This part joins a microscope's right coarse knob to its fine-focus gears and gives its brake a face. Measure outward from that face.

- An acetal brake washer, 47 mm outside, presses there with up to 94 N.
- A 20.7 mm gear turns on the axis from 0.4 to 6.4 mm.
- An 8.3 mm steel pinion, 13.25 mm off the axis, lies from 0.5 to 6.5 mm. Its 5.46 mm journal turns here.
- A knurled 5.03 mm tube, fixed here, ends at 11.6 mm. A 2.96 mm shaft runs on through it and needs a bearing.
- A fixed 3.03 mm gear pin stands as far out as the pinion, 120° round.
- The knob seats at 14.6 mm with three M3 screws on a 17 mm radius, at 60°, 180° and 300° from the pinion. It is 50 mm inside there.

A hand may apply 3 N m. 3,000 a year.

One piece must be brake face, gear housing and bearing at once. Brass C360 does all three: it rubs well on acetal, carries steel journals and turns easily. The rim and the axial bores are turned, then the off-axis holes are drilled and reamed.

It is a cup with a thick floor. The pinion reaches 13.25 + 4.14 = 17.4 mm from the axis, so the 36 mm cup clears it by 0.6 mm. The outside is 49 mm, which leaves a brake rim 6.5 mm wide and about 0.5 mm to the knob.

The floor is 8 mm thick. On the axis that gives 5 mm of press seat for the tube and a 3 mm bearing for the shaft. It also gives the pinion's journal 8 mm of support, which it needs because its teeth overhang.

The M3 threads are 5.5 mm deep and stay blind.

The part in build123d (millimetres):

```python
"""Gear carrier. The brake face lies at z = 43, outward is +z, and the pinion lies on +x."""

from math import cos, radians, sin
from build123d import *

UP = (Align.CENTER, Align.CENTER, Align.MIN)
CUT = Mode.SUBTRACT
PITCH = {3: 0.5, 4: 0.7, 5: 0.8, 6: 1}
short_tap = 5.5
module = 0.5
pinion_teeth = 15
wheel_teeth = 38
last_t = 6
centres = module * (pinion_teeth + wheel_teeth) / 2
lay_d = 5.5
pin_angle = 120
tube_d = 5
tube_y = 54.6
fine_d = 3
collar_y = 33.2
collar_t = 6.3
wave_gap = 2
brake_t = 1.5
brake_y = collar_y + collar_t + wave_gap
carrier_y, carrier_t, carrier_d, cup_d = brake_y + brake_t, 8, 49, 36
output_y = carrier_y + 0.4
cup_y = output_y + last_t + 0.2
web_y = cup_y + carrier_t
knob_screw_r = 17
knob_screw_angles = (60, 180, 300)


def rod(d, z0, z1, mode=Mode.ADD):
    with Locations((0, 0, z0)):
        Cylinder(d / 2, z1 - z0, align=UP, mode=mode)


def tapped(size, depth):
    """A blind tapped hole, downward: the drill goes three pitches past the thread."""
    rod(size, -depth, 0, CUT)
    rod(size - PITCH[size], -depth - 3 * PITCH[size], 0, CUT)


def turned(*points):
    """A solid of revolution about z from its (diameter, z) corners."""
    with BuildPart() as part:
        with BuildSketch(Plane.XZ):
            Polygon(*[(d / 2, z) for d, z in points], align=None)
        revolve(axis=Axis.Z)
    return part.part


def polar(r, angle):
    return r * cos(radians(angle)), r * sin(radians(angle))


knob_screws, pin_at = [polar(knob_screw_r, a) for a in knob_screw_angles], polar(centres, pin_angle)

with BuildPart() as part:
    add(turned((cup_d, carrier_y), (carrier_d, carrier_y), (carrier_d, web_y), (fine_d, web_y), (fine_d, tube_y), (tube_d, tube_y), (tube_d, cup_y), (cup_d, cup_y)))
    for at, d in (((centres, 0), lay_d), (pin_at, fine_d)):
        with Locations(at):
            rod(d, cup_y, web_y, CUT)
    with Locations(*[(x, y, web_y) for x, y in knob_screws]):
        tapped(3, short_tap)

result = part.part
```
